- Heats a printer's nozzle and holds it on its feed tube, at up to 230 °C.
- Datum: the common axis of nozzle and tube, at the height where their end faces meet and seal.
- Both have M6 threads, the tube from above and the nozzle from below. The nozzle's thread starts 4.4 mm below the datum, and its hexagon 5.5 mm below; the hexagon must not touch this part.
- A locknut on the tube starts 10.3 mm above the datum.
- Heater: cartridge 6 mm across and 20 mm long, 40 W, clamped by an M3 x 4 set screw.
- Sensor: glass bead, 2 mm across and 4 mm long, set in heat paste. An M3 x 5 screw with a 7 mm washer holds its two 1 mm tails.
- All leads leave on one side.
- Side load at the nozzle: 55 N.
- 20,000 a year.

Even heat from one cartridge calls for a good conductor, so the block is 6061-T6, sawn from flat bar and left bare. It is 20 mm square, as long as the heater, and 10 mm high. That leaves 2 mm above and below the heater and gives nozzle and tube 5 mm of the height each.

One M6 thread runs right through, 5 mm from one edge, so the two screws meet in line. The nozzle's hexagon stays 0.5 mm clear, and tightening loads the seal.

The heater's bore lies 7.5 mm from the axis, with 1.5 mm of metal to the thread. It is reamed to 6 mm, because a loose cartridge runs hot. The M3 set screw reaches it from the far edge.

The sensor sits in a 2.2 mm hole, 6 mm deep, ending about 1.3 mm from the thread, and so reads close to the melt. The tapped hole for its holding screw is beside it, on the same face as the leads.

The model, in FreeCAD:

```python
"""Heater block."""

import FreeCAD as App
import Part
from FreeCAD import Vector

M3 = 3
M6 = 6
BLOCK_W, BLOCK_H, BLOCK_EDGE = 20, 10, 5  # nozzle and tube take half its thread each, and seal face to face
HEATER_D = 6
HEATER_Y = 7.5
SENSOR_HOLE = 2.2
SENSOR_DEPTH = 6
SENSOR_Y = -2.8
KEEPER_Y, KEEPER_DEPTH = 0.7, 5

SIDE_X = BLOCK_W / 2
BACK_Y = BLOCK_W - BLOCK_EDGE

block = Part.makeBox(BLOCK_W, BLOCK_W, BLOCK_H, Vector(-SIDE_X, -BLOCK_EDGE, -BLOCK_H / 2))

thread = Part.makeCylinder(M6 / 2, BLOCK_H + 2, Vector(0, 0, -BLOCK_H / 2 - 1))
heater = Part.makeCylinder(HEATER_D / 2, BLOCK_W + 2, Vector(SIDE_X + 1, HEATER_Y, 0), Vector(-1, 0, 0))
sensor = Part.makeCylinder(SENSOR_HOLE / 2, SENSOR_DEPTH, Vector(SIDE_X, SENSOR_Y, 0), Vector(-1, 0, 0))
keeper = Part.makeCylinder(M3 / 2, KEEPER_DEPTH, Vector(SIDE_X, KEEPER_Y, 0), Vector(-1, 0, 0))
# for the heater's set screw
set_screw = Part.makeCylinder(M3 / 2, BACK_Y - HEATER_Y, Vector(0, BACK_Y, 0), Vector(0, -1, 0))

result = block
for hole in (thread, heater, sensor, keeper, set_screw):
    result = result.cut(hole)

Part.show(result)
```
